A server's drive bay blank needs its sliding latch, 1,000,000 a year. Millimetres: x back from the front plane, y from the centreline, z from mid-height.

It runs dry in a PC-ABS channel, open at y=−38, z ±5.5, x 1.7 to 9.5, narrowing 0.5° a side inward. Up to y=−15.5 its front is open, with room to x=0 and, ahead of x=3, z ±7.5. Ribs at x 6.3–7.4 leave z ±3.9; the grooves behind them end at y=−21.6. Beyond y=−15.2 the back is at x=8.3, tapering likewise, with a retaining slot from y=−5.4 to 0.8, its edge raked 10°.

A finger moves it 3.4 towards +y, until it meets a block at y=−15.5. A 3.2 spring (2.4 bore, axis x=3.8) pushes back at y=−12.5 with up to 5 N; inside it, a fixed peg from the far end reaches y=−5.3.

At rest it engages a cage opening, x 4.9–9.4, 5.5 high, in the wall at y=−38.25; pressed, it clears the wall. Loads: 30 N rearward there, 70 N inward, 50 N outward.

Dry running on PC-ABS points to an unlike plastic that also springs, so I mould it in acetal. Its main outlines are drawn along z and drafted from mid-height, so a two-plate tool makes it.

The barb reaches y = −40.9, and 3.4 mm of travel brings it to −37.5, clear of the wall. Its front is square, so a pull cannot cam it open. Its rear ramp, at 39°, lets the cage push it in, and at the wall it is 3.6 mm long, inside the 4.5 mm opening.

Notches at x 5.9 to 7.7 straddle the ribs. The back tapers with the channel, so the play stays even. The finger tab stands at y = −18.9, one stroke from the block.

A 1.5 mm arm carries the retaining hook. The wall overlaps it by about 1 mm, so snapping in costs 1.5 × 1.5 × 0.98 / 14² = 1.1% strain. Under 50 N the arm sees about 35 MPa, and its throat is rounded 0.2 mm. A 2 mm pointed peg enters the spring.

CAD program (CadQuery, mm):

```python
"""Latch slider."""

from math import copysign, radians, tan
import cadquery as cq

DRAFT, EDGE, WALL = 0.5, 0.25, 1.6
HALF = 7.5
BACK = 11
GRIP_Y = (-15.5, 21.5)
CATCH_X, CATCH_Y, CATCH_RAKE = 8, (-5.4, 0.8), 10  # slot for the hook, raked to draw it in
STROKE = 3.4
TAB_X, TAB_Y, TAB_W, TAB_LIP, TAB_HALF = (0.4, 2.9), GRIP_Y[0] - STROKE, 3.1, 1.2, 7.4
BARB_X, BARB_TIP, BARB_LAND, BARB_RAMP, BARB_HALF = 5.1, -40.9, 0.3, 39, 2.4
COVER_X, COVER_END, COVER_HALF = (2.2, 3.3), -12.5, 5
END_Y, END_HALF, WAIST_X, WAIST_HALF, WAIST_GUSSET = -37.9, 5.15, 7.1, 3.45, 1.2
NOTCH_X, SLIDER_BACK, WING_Y, WING_LEAD = (5.9, 7.7), 9.2, -25.2, 0.35
ARM_X, ARM_HALF, ARM_ROOT, THROAT_R = (6.5, CATCH_X), 3.3, 0.4, 0.2
HOOK, HOOK_L, HOOK_LAND = 1.2, 2.2, 0.5
GATE_Y, GATE_RECESS = (-36.7, -33.7), 0.3  # sinks the gate's scar under the sliding face
SPRING_X, SPRING_Y = 3.8, (COVER_END, 3.5)
SPRING_D = 3.2
PEG_D, PEG_POINT, PEG_TIPS, SHOULDER_T = 2, 1.5, (-9.5, -5.3), 1.2
RAKE, LEAN = tan(radians(CATCH_RAKE)), tan(radians(DRAFT))


def span(u, v):
    """The corners of the rectangle from u[0] to u[1] and from v[0] to v[1]."""
    (u0, u1), (v0, v1) = sorted(u), sorted(v)
    return [(u0, v0), (u1, v0), (u1, v1), (u0, v1)]


def inset(points, distance):
    """The corners of an outline whose sides have all moved inward by the distance."""
    sides = list(zip(points, points[1:] + points[:1]))
    turn = copysign(1, sum(a.x * b.y - a.y * b.x for a, b in sides))
    along = [(b - a).normalized() for a, b in sides]
    normals = [cq.Vector(-s.y * turn, s.x * turn, 0) for s in along]
    return [p + (m + n) * (distance / (1 + m.dot(n)))
            for p, m, n in zip(points, normals[-1:] + normals[:-1], normals)]


def drafted(corners, length, base=0):
    """An outline at z = base, drawn out along a mould's pull by the length, with draft."""
    start = [cq.Vector(x, y, base) for x, y in corners]
    end = [p + cq.Vector(0, 0, length) for p in inset(start, abs(length) * LEAN)]
    count = len(start)
    walls = [[start[i - 1], start[i], end[i], end[i - 1]] for i in range(count)]
    faces = [cq.Face.makeFromWires(cq.Wire.makePolygon(ring, close=True)) for ring in [start, end] + walls]
    return cq.Workplane(obj=cq.Solid.makeSolid(cq.Shell.makeShell(faces)))


def block(corners, half):
    """A plan outline, drafted both ways from the parting plane."""
    return drafted(corners, half).union(drafted(corners, -half))


def peg(root, tip):
    """A pointed peg on the spring's axis, between two values of y."""
    shank = tip - copysign(PEG_POINT, tip - root)
    return (
        cq.Workplane("XY", origin=(SPRING_X, 0, 0))
        .polyline([(0, root), (PEG_D / 2 + abs(shank - root) * LEAN, root), (PEG_D / 2, shank), (EDGE, tip), (0, tip)])
        .close()
        .revolve(360, (0, 0, 0), (0, 1, 0))
    )


stem_y, inside_y = TAB_Y - WALL, END_Y + WALL

# Finger tab with its lip
lip_x, lip_y = TAB_X[0] + TAB_LIP, TAB_Y - TAB_W
slider = block([(TAB_X[0], TAB_Y), (TAB_X[0], lip_y + TAB_LIP / 2), (TAB_X[0] + TAB_LIP / 2, lip_y), (lip_x, lip_y),
                (lip_x, stem_y), (TAB_X[1], stem_y), (TAB_X[1], TAB_Y)], TAB_HALF)
slider = slider.faces("<Z or >Z").edges().chamfer(EDGE)

# Stem and cover plate, ahead of the ribs
slider = slider.union(block([(COVER_X[0], stem_y), (NOTCH_X[0], stem_y), (NOTCH_X[0], TAB_Y), (COVER_X[1], TAB_Y),
                             (COVER_X[1], COVER_END), (COVER_X[0], COVER_END)], COVER_HALF))

# Waist between the ribs, with a gusset at each end, and pointed wings behind the ribs; all taper with the channel's draft
slider = slider.union(block([
    (COVER_X[1], TAB_Y), (COVER_X[1], stem_y), (WAIST_X - WAIST_GUSSET, stem_y), (WAIST_X, stem_y - WAIST_GUSSET),
    (WAIST_X, inside_y + WAIST_GUSSET), (WAIST_X - WAIST_GUSSET, inside_y), (COVER_X[1], inside_y), (COVER_X[1], END_Y),
    (SLIDER_BACK, END_Y), (SLIDER_BACK - (TAB_Y - END_Y) * LEAN, TAB_Y)], WAIST_HALF))
lead_y = WING_Y - WING_LEAD
front, rear = NOTCH_X[1] + (lead_y - END_Y) * LEAN, SLIDER_BACK - (lead_y - END_Y) * LEAN
slider = slider.union(block([(NOTCH_X[1], END_Y), (SLIDER_BACK, END_Y), (rear, lead_y), (rear - WING_LEAD, WING_Y),
                             (front + WING_LEAD, WING_Y), (front, lead_y)], END_HALF))
for z in (HALF, -HALF):
    slider = slider.cut(drafted(span((SLIDER_BACK - GATE_RECESS, BACK), GATE_Y), -z, base=z))

# End wall, and the barb: square to the front, ramped to the rear
slider = slider.union(block([(0, END_Y + EDGE), (EDGE, END_Y), (NOTCH_X[0], END_Y), (NOTCH_X[0], inside_y),
                             (EDGE, inside_y), (0, inside_y - EDGE)], END_HALF))
heel = BARB_X + BARB_LAND + (END_Y - BARB_TIP) / tan(radians(BARB_RAMP))
slider = slider.union(block([(BARB_X, BARB_TIP), (BARB_X + BARB_LAND, BARB_TIP), (heel, END_Y), (heel, END_Y + EDGE),
                             (BARB_X, END_Y + EDGE)], BARB_HALF))

# Hook arm, rounded in the hook's throat
(front, rear), catch = ARM_X, CATCH_Y[0] + HALF * LEAN
arm = block([(front - ARM_ROOT, TAB_Y - EDGE), (rear, TAB_Y - EDGE), (rear, catch), (rear + HOOK, catch - HOOK * RAKE),
             (rear + HOOK, catch + HOOK_LAND), (rear, catch + HOOK_L), (front + ARM_ROOT, catch + HOOK_L),
             (front, catch + HOOK_LAND), (front, TAB_Y + ARM_ROOT)], ARM_HALF)
throat = cq.selectors.BoxSelector((rear - 0.1, catch - 0.1, -ARM_HALF), (rear + 0.1, catch + 0.1, ARM_HALF))
slider = slider.union(arm.edges(throat).fillet(THROAT_R))

# Shoulder and peg for the spring
shoulder = (
    cq.Workplane("XY")
    .polyline(span((COVER_X[1] - EDGE, SPRING_X + SPRING_D / 2), (TAB_Y - EDGE, SPRING_Y[0])))
    .close()
    .extrude(SHOULDER_T / 2, both=True)
)
slider = slider.union(shoulder).union(peg(SPRING_Y[0], PEG_TIPS[0]))

result = slider
```
